Two gripper fingers are moved together by one worm, which must hold them when the power is off.

- It drives two bronze wheel sectors, module 1, 56 teeth, 5 mm thick, one on either side. Their centres lie 35 mm from the worm's axis, in the plane z = 0.
- One turn of the worm moves each wheel by one tooth.
- Motor shaft: Ø5 with a flat, 4.5 mm across, ending at z = −8.5. The motor's mounting plate ends at z = −19.3. The drive must be removable.
- Torque: 0.15 N m, 0.3 at peak, at up to 300 rpm.
- Gripping pulls the worm toward +z with up to 240 N, against an adjustable screw tip on the axis.
- A fixed wall runs 8.5 mm from the axis.
- Yearly need: 400.

With wheels of 28 mm pitch radius at 35 mm, the worm's pitch radius is 7 mm. One start then gives a lead angle of atan(0.5 / 7) = 4.1°. Greased steel on bronze has a friction angle near 6°, so the wheels can't drive it back.

I turn it from C45, which is harder than the bronze it rubs on, and cut a right-hand thread, Ø16 outside. The wheels' tips overlap the thread over 21 mm, so it is 22 mm long, with both ends bevelled.

A Ø11 hub, 7 mm long, extends toward the motor, clear of the teeth, and takes an M3 set screw onto the shaft's flat. The Ø5 bore is blind, 11 mm deep, and holds 9.5 mm of shaft. The far end stays solid and flat, so the thrust screw has a full face to bear on.

The model, in CadQuery:

```python
"""Worm. Module 1, one start, right hand."""

import math
import cadquery as cq

WORM_R = 7
WORM_L = 22

WORM_LEAD = math.pi
WORM_HUB_R, WORM_HUB_L, WORM_BORE, WORM_BORE_L = 5.5, 7, 5, 11
WORM_SET_SCREW = 3
WORM_ROOT_W = WORM_LEAD / 2 - 2.5 * math.tan(math.radians(20)) + 0.05

root_r, top_r, turns = WORM_R - 1.25, WORM_R + 1.2, math.ceil(WORM_L / 2 / WORM_LEAD)
top_w = WORM_ROOT_W + 2 * (top_r - root_r) * math.tan(math.radians(20))
groove = (
    cq.Workplane("XZ")
    .polyline([(root_r, -WORM_ROOT_W / 2), (top_r, -top_w / 2), (top_r, top_w / 2), (root_r, WORM_ROOT_W / 2)])
    .close()
    .sweep(cq.Wire.makeHelix(WORM_LEAD, WORM_LEAD, WORM_R), isFrenet=True)
)

hub = (
    cq.Workplane("XY", origin=(0, 0, -WORM_L / 2 - WORM_HUB_L))
    .circle(WORM_HUB_R)
    .extrude(WORM_HUB_L)
    .faces("<Z")
    .edges()
    .chamfer(0.3)
)
worm = (
    cq.Workplane("XY", origin=(0, 0, -WORM_L / 2))
    .circle(WORM_R + 1)
    .extrude(WORM_L)
    .edges("%CIRCLE")
    .chamfer(1.5)
    .union(hub)
)
for k in range(-turns, turns):
    worm = worm.cut(groove.translate((0, 0, k * WORM_LEAD)))

worm = worm.faces("<Z").workplane(origin=(0, 0, 0)).cboreHole(WORM_BORE - 0.2, WORM_BORE, WORM_BORE_L, WORM_BORE_L + 1)

set_screw = (
    cq.Workplane("YZ", origin=(1.5, 0, -(WORM_L + WORM_HUB_L) / 2))
    .circle(WORM_SET_SCREW / 2)
    .extrude(WORM_HUB_R)
)
result = worm.cut(set_screw)
```
